- A tubular safety bumper swings on two pivots. This part keeps the tube in the middle of each pivot bracket, one on each side of the tube.
- Bracket: two cheeks with inner faces 54 mm apart.
- Tube: 25 mm outside diameter, running square to the pivot and centred between the cheeks.
- Pivot: an M10 bolt through cheeks and tube.
- The tube swings 32° and must return by a light spring. A push of less than 20 N has to move it, so nothing may bind.
- Side force is small, under 100 N, when an animal rubs past.
- Dust, hosing and ammonia; nobody will grease it.
- 480 a year.

The bumper must never stick, so I look at friction and rust before strength. Acetal slides dry on zinc and paint and doesn't corrode. A steel sleeve here could rust to the bolt.

On each side there are (54 − 25) / 2 = 14.5 mm between cheek and tube. I make the part 14.2 mm long. The 0.3 mm of play on each side leaves the tube free as long as the lock nut is run up only until it touches, and still keeps the tube central within a fraction of a millimetre.

The bore is 10.5 mm, loose on the M10 bolt. The outside is 20 mm, so the end face reaches well beyond the tube's bolt hole and can't slip into it.

It is turned from rod and parted off, with 0.5 mm chamfers at all edges. Both ends are the same, so it needs no attention at assembly.

The model, in FreeCAD:

```python
"""Pivot spacer."""

import FreeCAD as App
import Part
from FreeCAD import Vector

bail_d = 25
bracket_w = 60
bracket_t = 3

inner = 10.5
outer = 20
length = (bracket_w - bail_d) / 2 - bracket_t - 0.3
lead = 0.5

spacer = Part.makeCylinder(outer / 2, length).cut(Part.makeCylinder(inner / 2, length))

# a lead-in at both ends, outside and in the bore
rims = [e for e in spacer.Edges if isinstance(e.Curve, Part.Circle)]
result = spacer.makeChamfer(lead, rims)
Part.show(result)
```
